The knife starts the crack in every log a splitter handles. Take its cutting edge and the deck's top face as datum.

- It stands 220 mm above the deck. The beam's nose is 170 mm behind the edge.
- Under the deck (10 mm) lies a hollow beam, 140 mm deep with 10 mm walls. The deck and the beam's top wall and floor can all be slotted from the nose to about 100 mm ahead of the edge, to suit the knife.
- Spreading cheeks lean on its faces from 30 mm behind the edge.
- The pusher's shoe slides on the deck and stops 45 mm ahead of the edge.

The log pushes with up to 200 kN, at worst near the top. Wood, bark and grit wear the edge, outdoors and in frost. It will be joined to structural steel. 600 a year.

Grit calls for a hard edge and the joint for a weldable steel. 450 HB wear plate is both as sold, so it needs no hardening. I use 15 mm, laser cut, with each face ground at 15° to a 0.5 mm land.

A push near the top wants to tear the knife off the deck. So it continues as a tang, 270 mm long, down through the beam. The tang stops 6 mm below the deck's face and 6 mm short of the floor's outside, which leaves room to fill the slots flush with weld. The shoe can then pass over it.

The edge stops about 55 mm above the deck and runs into a blunt toe of 60 mm radius. The toe carries the pull forward into the tang in a curve, away from a sharp corner. It rises above the deck only 34 mm ahead of the edge, clear of the shoe.

CAD program (CadQuery, mm):

```python
"""Knife. x runs back from the cutting edge, y up from mid-height (the deck's top face is at y = -110), z across from one face."""

from math import radians, tan
import cadquery as cq

TUBE = 40
FOOT_H = 70
BEAM = 140
BEAM_L = 1885
DECK_T = 10
BEAM_Z = FOOT_H + TUBE
DECK = BEAM_Z + BEAM + DECK_T
KNIFE_X = 1715
WEDGE_H, KNIFE_T, EDGE_ANGLE, EDGE_LAND = 220, 15, 15, 0.5  # the edge's angle is on each face
KNIFE_L = BEAM_L - KNIFE_X
TOE_R, TOE_H = 60, 55  # the edge runs out into a blunt toe, which takes the pull clear of the welds
TANG_AHEAD = 100
TANG_SUNK = 6


def edge_bevels(x, thickness, start):
    """What the grinder takes off both faces at a cutting edge; at y = start the bevels run out."""
    rise = (thickness - EDGE_LAND) / 2
    run = rise / tan(radians(EDGE_ANGLE))
    waste = (
        cq.Workplane("XY")
        .moveTo(x + run - WEDGE_H, start - run + WEDGE_H)
        .rect(2 * WEDGE_H, 2 * WEDGE_H)
        .workplane(offset=rise)
        .moveTo(x - WEDGE_H, start + WEDGE_H)
        .rect(2 * WEDGE_H, 2 * WEDGE_H)
        .loft(ruled=True)
    )
    return waste.union(waste.mirror("XY", (0, 0, thickness / 2)))


def knife_outline():
    top, floor = -WEDGE_H / 2 - TANG_SUNK, -WEDGE_H / 2 - (DECK - BEAM_Z) + TANG_SUNK  # of the tang
    return (
        cq.Workplane("XY")
        .moveTo(-TANG_AHEAD, top)
        .lineTo(-TANG_AHEAD, floor)
        .lineTo(KNIFE_L, floor)
        .lineTo(KNIFE_L, WEDGE_H / 2)
        .lineTo(0, WEDGE_H / 2)
        .lineTo(0, top + TOE_R)
        .tangentArcPoint((-TOE_R, top), relative=False)
        .close()
    )


knife = knife_outline().extrude(KNIFE_T).cut(edge_bevels(0, KNIFE_T, TOE_H - WEDGE_H / 2))

result = knife
```
